- Front and sides of an operator's console for a glass line.
- Datum: mid-front face; y runs back from it, z up from the console's underside.
- It takes a touch panel with a frame of 360 x 280, a cut-out of 340 x 260 and 70 of depth.
- Seven push buttons have labels 30 wide, which reach from 10 below to 34 above their centres. There is also a stop button on a 60 disc, and a key switch. All use 22 mm mounting to IEC 60947-5-1.
- Floor and lid are 6 mm plates cut to match and welded on; the console is 485 high over them.
- The rear door's inner face is at y 203. Its foam seal, 6 thick, closes on the shell's edge and should be squeezed by 30%.
- Dusty hall, gloved hands; 20 a year.

Front and both sides fold from one sheet, so no seam shows where hands and eyes are. I use DC01, 2.5 thick, laser-cut with all openings before folding. Floor and lid then close it, which leaves 485 - 12 = 473 for the shell.

The width of 425 comes from the button row: the stop button at x -160 and seven buttons from -105 to 171, at a pitch of 46. That leaves 16 between labels for gloved fingers and 10 beside the stop disc. The touch panel sits above, centred at z 294, so its frame clears the labels by 20. The key switch is below the row at z 58, away from the buttons in daily use.

Each 22.3 hole has the standard's notch, which keeps the button from turning. The sides end at y 198.8, because the seal squeezed to 4.2 then reaches the door at 203.

CAD program (OpenSCAD, mm):

```openscad
// Console shell. Here y = 0 lies at the console's mid-depth, 102.5 behind the front face; z = 0 is its underside.

$fn = 96;

SHEET = 2;
SEAL = [14, 6];  // width and free thickness of the doors' foam
SQUEEZE = 0.3;
LIP_TIP = SHEET + (1 - SQUEEZE) * SEAL[1];  // behind a door's face
CONSOLE = [425, 205, 485];
CONSOLE_T = 2.5;
CONSOLE_DECK = 6;
SCREEN_CUT = [340, 260];
SCREEN_Z = 294;
BUTTONS_X = [for (k = [0:6]) -105 + 46 * k];
BUTTONS_Z = 100;
STOP_X = -160;
KEY_AT = [-66, 58];
BUTTON_HOLE = 22.3;
BUTTON_NOTCH = [3.2, 24.1];
CONSOLE_BACK = CONSOLE[1] / 2 - LIP_TIP;  // the door's seal shuts on this
BEND = 5;  // inside radius
eps = 0.01;

half = CONSOLE[0] / 2;
front = -CONSOLE[1] / 2;
holes = [for (x = concat([STOP_X], BUTTONS_X)) [x, BUTTONS_Z], KEY_AT];

// Plan area inside a face of the sheet, whose front corners have radius r.
module plan(r, back) {
    reach = BEND + CONSOLE_T;
    hull()
        for (side = [-1, 1])
            translate([side * (half - reach), front + reach]) {
                circle(r);
                translate([-r, 0])
                    square([2 * r, back - front - reach]);
            }
}

// The folded sheet, open at the back.
module shell() {
    translate([0, 0, CONSOLE_DECK])
        linear_extrude(CONSOLE[2] - 2 * CONSOLE_DECK)
            difference() {
                plan(BEND + CONSOLE_T, CONSOLE_BACK);
                plan(BEND, CONSOLE_BACK + eps);
            }
}

module pad(size, radius) {
    offset(r = radius)
        square([size[0] - 2 * radius, size[1] - 2 * radius], center = true);
}

// A round hole with a notch at the top against turning.
module button_hole() {
    circle(d = BUTTON_HOLE);
    translate([0, BUTTON_NOTCH[1] - BUTTON_HOLE / 2 - 3])
        pad([BUTTON_NOTCH[0], 6], 0.4);
}

difference() {
    shell();
    translate([0, front + CONSOLE_T + eps, 0])
        rotate([90, 0, 0])
            linear_extrude(CONSOLE_T + 2 * eps) {
                translate([0, SCREEN_Z])
                    pad(SCREEN_CUT, 2);
                for (at = holes)
                    translate(at)
                        button_hole();
            }
}
```
